A lever turns between two plastic ears, and this pin is its axle. The ears' outer faces are 29 mm apart and their inner faces 22.9 mm. Each ear has a 3.1 mm hole with a recess 4.7 mm across and 0.9 mm deep on its outside. The lever's hub, 22.6 mm long, has a 3.2 mm bore. A pocket in one end holds a coil spring, 3.3 mm inside, round the pin, so only 18.25 mm of the bore bears.

Nothing may stand out of the recesses. The pin goes in from one side, with only the two recesses in reach, and must never come out in use. A careless pull on the lever loads it with 215 N, shared by the ears. It lives indoors at up to 60 °C, partly in view, and the lever turns through 50° some 500 times. We need 200,000 a year.

Both ends need a shoulder, but only one can exist before fitting. So this is a semi-tubular rivet: cold headed from C10C wire, hollowed at one end, tumbled and nickel plated, then rolled over in the ear. The shape shown is the fitted one.

The head is 4.5 mm across and 0.8 mm high, so it sits 0.1 mm below the face. The shank is 27.2 mm long, from recess floor to recess floor. The 2.1 mm hollow leaves a 0.45 mm wall, which rolls out to a 4.3 mm rim with little force on the plastic.

A 3 mm shank turns freely in the bore and passes through the spring. Shear is low: 108 / 7.1 = 15 MPa. Bending matters more: with the load spread over the 18.25 mm of bore that bears, it reaches about 107 x 8.0 / 2.65 = 320 MPa. The hub takes a share, but a proof load has to confirm that the pin stays straight.

CAD program (FreeCAD, mm):

```python
"""Hinge pin."""

import FreeCAD as App
import Part
from FreeCAD import Vector

PLAY = 0.2
HEIGHT = 29
PIN_HEAD_D, PIN_HEAD_H, PIN_HEAD_R = 4.5, 0.8, 0.3
PIN_D, PIN_HOLLOW_D, PIN_HOLLOW, PIN_RIM_D, PIN_RIM = 3, 2.1, 1, 4.3, 0.4  # its hollow end is rolled over
PIN_SINK = PIN_HEAD_H + PLAY / 2
PIN_GRIP = HEIGHT - 2 * PIN_SINK

head = Part.makeCylinder(PIN_HEAD_D / 2, PIN_HEAD_H)
top_edges = [e for e in head.Edges if e.BoundBox.ZMin > PIN_HEAD_H / 2]
head = head.makeFillet(PIN_HEAD_R, top_edges)

end = Vector(0, 0, -PIN_GRIP - PIN_RIM)
shank = Part.makeCylinder(PIN_D / 2, PIN_GRIP, Vector(0, 0, -PIN_GRIP))
rim = Part.makeCylinder(PIN_RIM_D / 2, PIN_RIM, end)
hollow = Part.makeCylinder(PIN_HOLLOW_D / 2, PIN_RIM + PIN_HOLLOW, end)

pin = head.multiFuse([shank, rim]).cut(hollow).removeSplitter()

result = pin
Part.show(result)
```
